We need the upright member that joins a tow tractor's rear axle to its frame, one each side, 120 a year. Datum: floor under the axle, x forward, z up.

- Axle saddle: 300 long, 50 wide, top at z 425, four M16 bolts from below at x ±82 and ±125. The axle comes up from underneath.
- Rear plate: front face x -470, z 260 to 620.
- Tail sheet above it: inner face from x -507 at z 620 to x -450 at z 748.
- Belly plate: top z 290, starting at x 375.
- Seat box: inner face upright at x 408 to z 398, then sloping to x 263 at z 748, then level to the rear. Bends have 20 inside radius.
- Two 5 mm brake pipes cross at x ±5, z 465.

Load: 18 kN upward, and 5.9 kN m of drive reaction about the axle. The tractor needs weight here. Wet, salted roads.

Weight is welcome, so this is one solid 50 mm plate of S235, about 134 kg, with no lightening holes. It is plasma cut, and its outline follows the rear plate, seat box and belly for welding, and stays 5 mm or more clear of the tail. The 60 mm corners clear the seat box's bends.

A notch 310 wide, open below, lets the axle in with 5 mm at each end of the saddle. Plasma leaves too rough a seat, so 3 mm of stock is milled off. A 28 mm relief in each corner gives the cutter its run-out. Two 8 mm holes hold the rail down meanwhile.

Four M16 threads, 34 deep, take the saddle. Drive reaction loads the outer ones with 5.9 kN m x 125 / 44,700 mm² = 16.5 kN each. Above the notch, 309 mm of depth keeps that moment's bending near 7 MPa. A 24 mm hole passes the brake pipes.

CAD program (CadQuery, mm):

```python
"""Rear rail."""

from math import radians, tan
import cadquery as cq

PITCH = 2  # M16
EDGE_BREAK = 0.3  # on the cut edges of outside plates, which are too large to tumble: brushed at the bench before coating
REAR_R = 345
HEAVY = 50
WALL = 12
BELLY_Z = 240
DECK_Z = 760
BELLY_TOP = BELLY_Z + HEAVY
REAR_X = -520
HEEL_X = 420
REAR_PLATE_Z = (260, 620)
RAIL_NOTCH = 155
SADDLE_Z = 425
SEAT_RELIEF = 28
SEAT_HOLES = ((-200, 140), (200, 140))
ARCH_LEAN = 22.5
SADDLE_HOLES = (-125, -82, 82, 125)


def holes(places, d):
    """Plain holes through the plate, at each (x, z)."""
    return cq.Workplane("XZ").pushPoints(places).circle(d / 2).extrude(HEAVY / 2, both=True)


def tapped(d, depth):
    """Blind tapped hole: the thread at its major diameter, and the tap drill three pitches deeper."""
    core, deep = (d - PITCH) / 2, depth + 3 * PITCH
    return (
        cq.Workplane("XZ")
        .polyline([(0, 0), (d / 2, 0), (d / 2, depth), (core, depth), (core, deep), (0, deep + 0.6 * core)])
        .close()
        .revolve(360, (0, 0), (0, 1))
    )


x = REAR_X + HEAVY

# the seat box's corners, moved in by its wall
heel = (HEEL_X - WALL, 400 - WALL * tan(radians(ARCH_LEAN / 2)))
deck = (
    HEEL_X - (DECK_Z - 400) * tan(radians(ARCH_LEAN)) - WALL * tan(radians((90 - ARCH_LEAN) / 2)),
    DECK_Z - WALL,
)

rail = (
    cq.Workplane("XZ")
    .polyline([
        (x, REAR_PLATE_Z[0]),
        (-RAIL_NOTCH, REAR_PLATE_Z[0]),
        (-RAIL_NOTCH, SADDLE_Z),
        (RAIL_NOTCH, SADDLE_Z),
        (RAIL_NOTCH, BELLY_TOP),
        (HEEL_X - WALL, BELLY_TOP),
        heel,
        deck,
        (-440, DECK_Z - WALL),
        (x, 690),
    ])
    .close()
    .extrude(HEAVY / 2, both=True)
    .edges(cq.selectors.NearestToPointSelector((heel[0], 0, heel[1])))
    .fillet(60)
    .edges(cq.selectors.NearestToPointSelector((deck[0], 0, deck[1])))
    .fillet(60)
    .cut(holes([(-RAIL_NOTCH, SADDLE_Z), (RAIL_NOTCH, SADDLE_Z)], SEAT_RELIEF))
)

# every sharp edge; the rounded corners run smoothly into their neighbours
rail = (
    rail.edges()
    .filter(lambda e: abs(e.Center().y) > 1 or e.Center().x < 200 or e.Center().z < 300)
    .chamfer(EDGE_BREAK)
)

saddle_hole = tapped(16, 34)
for hole_x in SADDLE_HOLES:
    rail = rail.cut(saddle_hole.translate((hole_x, 0, SADDLE_Z)))

rail = rail.cut(holes([(0, REAR_R + 120)], 24))  # for the brake pipes
rail = rail.cut(holes([(dx, SADDLE_Z + dz) for dx, dz in SEAT_HOLES], 8))

result = rail
```
